On top of a lift ram, a wheel turns the lifting chain over from its fixed side to the carriage side.

- Chain: ANSI 60 roller chain, with side plates 18 mm high and 27 mm wide over the pins. Its two runs hang 120.65 mm apart between centrelines.
- Load on the axle: up to 12.8 kN, at less than 10 rpm.
- Axle: a 25 mm pin with a plain bush, 28 mm outside and 25 mm long, to be pressed into the wheel.
- Yoke: its sides are 38.1 mm apart. Below the axle, 68 mm is free; above it, a keeper pin begins at a radius of 72 mm.
- Dry indoor air; 120 a year.

The chain only has to be guided round, not driven, so a plain groove replaces teeth. Its plates ride on the groove's floor. Half their 18 mm height below the 60.3 mm chain radius puts the floor at 102.65 mm diameter.

The groove is 29 mm wide, which gives the 27 mm chain 2 mm of play. Rims of 3.5 mm bring the wheel to 36 mm, about 1 mm clear of each yoke side. At 130 mm diameter, the rims stand 13.7 mm above the floor and still pass under the keeper.

C45 resists wear by the plate edges better than mild steel. The blank is turned from bar, with groove and 28 mm bush seat cut in one chucking so that they run true to each other. The bush sees 12.8 kN over 25 × 25 mm, about 20 MPa at slow speed. Zinc plating protects the finished wheel.

The part in FreeCAD (millimetres):

```python
"""Sheave."""

import FreeCAD as App
import Part
from FreeCAD import Vector

LEAD = 0.5
SHEAVE_R, SHEAVE_OD, SHEAVE_W, SHEAVE_GROOVE = 60.325, 130, 36, 29  # the chain is 27 wide over its pins
LIFT_CHAIN_H = 18
BUSH_OD = 28


def turned(profile):
    """A body of revolution about z from its half section: (diameter, z) all round."""
    points = [Vector(d / 2, 0, z) for d, z in profile]
    face = Part.Face(Part.makePolygon(points + points[:1]))
    return face.revolve(Vector(0, 0, 0), Vector(0, 0, 1), 360)


def ring(bore, outside, length, lead=LEAD):
    return turned([(bore + 2 * lead, 0), (outside - 2 * lead, 0), (outside, lead), (outside, length - lead), (outside - 2 * lead, length), (bore + 2 * lead, length), (bore, length - lead), (bore, lead)])


root, rim = 2 * SHEAVE_R - LIFT_CHAIN_H, (SHEAVE_W - SHEAVE_GROOVE) / 2
sheave = ring(BUSH_OD, SHEAVE_OD, SHEAVE_W)
sheave = sheave.cut(turned([(root, rim), (SHEAVE_OD + 1, rim), (SHEAVE_OD + 1, SHEAVE_W - rim), (root, SHEAVE_W - rim)]))

result = sheave
Part.show(result)
```
